- Keeps the oil leaving a turbocharger's thrust bearing away from the compressor's shaft seal, and sends it down to the drain.
- Datum: the thrust bearing's free face, a disc 54 mm across, with a drain notch 14 mm wide from 14.5 mm below centre to its edge.
- A spinning disc, 23 mm across, stands up to 3.05 mm from that face and throws oil outward at 100,000 rpm. Its 17.4 mm hub carries on through the baffle.
- The seal plate's nose, 25 mm across, begins at 7 mm.
- Two M4 screws with 7 mm heads hold the bearing: 15.5 mm right and 15.5 down, 15.5 left and 15.5 up, seen from the free side. They can hold the baffle too.
- Load: oil spray only. Always oily.
- 20,000 a year.

With only spray to bear and oil to protect it, plain DC01 sheet of 0.6 mm is enough. It is blanked, drawn and pierced, which is cheap at 20,000 a year.

The baffle is a shallow dish over the spinning disc. It stands 4.6 mm high, which leaves about 0.9 mm above the disc and 2.4 mm to the seal plate's nose. Its sloping wall meets the flange at 17 mm radius. The drain notch starts at 14.5 mm, so the lowest part of the dish opens into the notch, and oil thrown against the wall runs down and out there.

The centre hole is 18.6 mm, 0.6 mm clear of the hub all round, so little oil escapes toward the seal.

The flange is 54 mm across, like the bearing, and has two 4.5 mm holes for the screws already there. Bends of about 1.8 mm draw without tearing, and leave flat metal under the screw heads.

The model, in CadQuery:

```python
"""Oil baffle. Covers the slinger's disc, and sends the thrust bearing's oil down the drain, away from the compressor seal.

X runs toward the thrust bearing: x = 0 is the dish's outer face, and the flange lies on the bearing's free face at x = 4.6.
Z is up, so Y runs to the left, seen from the free side.
"""

from math import atan2, cos, sin, tan
import cadquery as cq

BORE_D = 18
THRUST_D = 54
COLLAR_R = 11.5
BAFFLE_T = 0.6
BAFFLE_H = 4
SLINGER_D = BORE_D - 0.6
THRUST_SCREWS = [(15.5, -15.5), (-15.5, 15.5)]


def drawn_wall(path, thickness):
    """A wall of even thickness inside the outer line of a drawn shell."""
    (x0, r0), (_, r1), (x1, r2), (_, r3) = path
    turn = atan2(x1 - x0, r2 - r1)
    setback = 3 * thickness * tan(turn / 2)  # from each corner to the ends of its bend
    dx, dr = setback * sin(turn), setback * cos(turn)
    tx, tr = thickness * cos(turn), -thickness * sin(turn)  # across the sloping wall
    return (
        cq.Workplane("XY")
        .moveTo(x0, r0)
        .lineTo(x0, r1 - setback)
        .tangentArcPoint((x0 + dx, r1 + dr), relative=False)
        .lineTo(x1 - dx, r2 - dr)
        .tangentArcPoint((x1, r2 + setback), relative=False)
        .lineTo(x1, r3)
        .lineTo(x1 + thickness, r3)
        .lineTo(x1 + thickness, r2 + setback)
        .tangentArcPoint((x1 - dx + tx, r2 - dr + tr), relative=False)
        .lineTo(x0 + dx + tx, r1 + dr + tr)
        .tangentArcPoint((x0 + thickness, r1 - setback), relative=False)
        .lineTo(x0 + thickness, r0)
        .close()
        .revolve(360, (0, 0, 0), (1, 0, 0))
    )


BAFFLE = [(0, SLINGER_D / 2 + 0.6), (0, COLLAR_R + 2.5), (BAFFLE_H, COLLAR_R + 5.5), (BAFFLE_H, THRUST_D / 2)]
BAFFLE_HOLES = [(-y, z) for y, z in THRUST_SCREWS]

holes = cq.Workplane("YZ").pushPoints(BAFFLE_HOLES).circle(4.5 / 2).extrude(2 * BAFFLE_H)
baffle = drawn_wall(BAFFLE, BAFFLE_T).cut(holes)

result = baffle
```
